When a wheeled toy robot stops hard, it nods forward. A small roller under each toe must then catch it and roll on, instead of digging in.

- Axis: 4.7 to 4.9 mm above the floor, 13.3 mm ahead of the driving axle.
- Shaft: steel, 2 mm in diameter, fixed at both ends.
- In normal running the roller must not touch the floor, but the gap must stay under 1 mm.
- Well in the sole: at least 8.7 mm in diameter and 8.6 mm wide between its bosses.
- Load: up to 5 N, in knocks, on hard floors with some dust.
- It must turn freely without oil and leave no marks.
- 200,000 a year.

The gap fixes the diameter. At 8 mm the roller would stand 0.7 to 0.9 mm above the floor, but the play in its bore lets it hang 0.1 mm lower, at 0.6 to 0.8 mm. So it stays clear in normal running, touches after a nod of about 3°, and bears load at about 4°, when the play is taken up.

Acetal runs dry on steel, so the roller needs no bush. Its bore is 2.2 mm, loose enough for dust not to jam it. With 5 N on an 8 mm length of a 2 mm shaft, the pressure is only 0.3 MPa.

It is 8 mm wide, which leaves 0.3 mm at each boss. The tread is crowned by 0.1 mm and its ends are bevelled, so an edge does not catch when the toy turns as it nods.

The crown also suits a mould that parts at the middle. The gates sit on one end face, away from the tread, because a gate mark there would make it bump.

The part in CadQuery (millimetres):

```python
"""Toe roller, about its own axis, which lies along x. The origin is at the roller's centre, not on the floor or the driving axle."""

import cadquery as cq

TOE_ROLLER_D = 8
TOE_ROLLER_W = 8
SHAFT_D = 2
AXLE_BORE = SHAFT_D + 0.2


def make_toe_roller():
    r, end = TOE_ROLLER_D / 2, TOE_ROLLER_W / 2
    return (
        cq.Workplane("XY")
        .polyline([(-end, 0), (-end, r - 0.5), (0.4 - end, r - 0.1), (0, r), (end - 0.4, r - 0.1), (end, r - 0.5), (end, 0)])
        .close()
        .revolve(360, (0, 0, 0), (1, 0, 0))
        .faces(">X")
        .workplane(origin=(0, 0, 0))
        .hole(AXLE_BORE)
    )


result = make_toe_roller()
```
